- Holds the end of a brake cable's casing on top of a steel spring housing, and keeps the two apart electrically. A track circuit depends on it.
- Datum: underside of the housing's roof. The roof is 5 mm thick with a 10 mm hole; the chamber below has a 15 mm bore.
- From below, a coil spring (14 mm outside, 2 mm wire) pushes up with 113 to 142 N. It needs a seat 3 mm below the datum.
- From above, an M5 cable adjuster with 10 mm of thread screws in. The casing pushes it down with up to 142 N.
- The 1.5 mm inner wire runs through the middle.
- Rain, frost, brake dust.
- 120 a year.

Both forces meet in this piece, so it needs to be stiff as well as insulating. Phenolic laminate does both, and it turns and taps cleanly from rod.

The shape is a flanged bush. The flange, 14.7 mm across and 3 mm thick, sits under the roof and forms the spring's seat. It bears on a ring between 10 and 14.7 mm diameter, 91 mm², so 142 N is only 1.6 MPa.

The spigot is 9.9 mm across and 12 mm long. Five of those pass through the roof; the other 7 mm hold the adjuster's metal head clear of the housing.

The bore is tapped M5 right through, 15 mm in all. The adjuster fills 10 mm of it and stays inside the insulation, and the wire runs clear in the rest. Glue in the roof's hole stops the bush from turning when the cable is adjusted.

CAD program (FreeCAD, mm):

```python
"""Cable insulator."""

import FreeCAD as App
import Part
from FreeCAD import Vector

INSULATOR_D, INSULATOR_LONG, INSULATOR_FLANGE = 10, 12, 3  # the roof's hole, the spigot's length and the flange's thickness; parts the cable's casing from the steel spring housing, as the insulating plunger under the spring does its wire, so that the cables don't join the rails
PLUNGER_D = 14.7


def revolved(*profile):
    """Revolves a profile of (radius, z) about z."""
    points = [Vector(radius, 0, z) for radius, z in profile]
    face = Part.Face(Part.makePolygon(points + points[:1]))
    return face.revolve(Vector(0, 0, 0), Vector(0, 0, 1), 360)


outside = INSULATOR_D - 0.1
bore = 5
long = INSULATOR_LONG
flange = PLUNGER_D
flange_t = INSULATOR_FLANGE

r, b = outside / 2, bore / 2
foot = [(b, 0.3 - flange_t), (b + 0.3, -flange_t), (flange / 2, -flange_t), (flange / 2, 0), (r, 0)]
sleeve = revolved(*foot, (r, long - 0.3), (r - 0.3, long), (b + 0.3, long), (b, long - 0.3))

result = sleeve
Part.show(result)
```
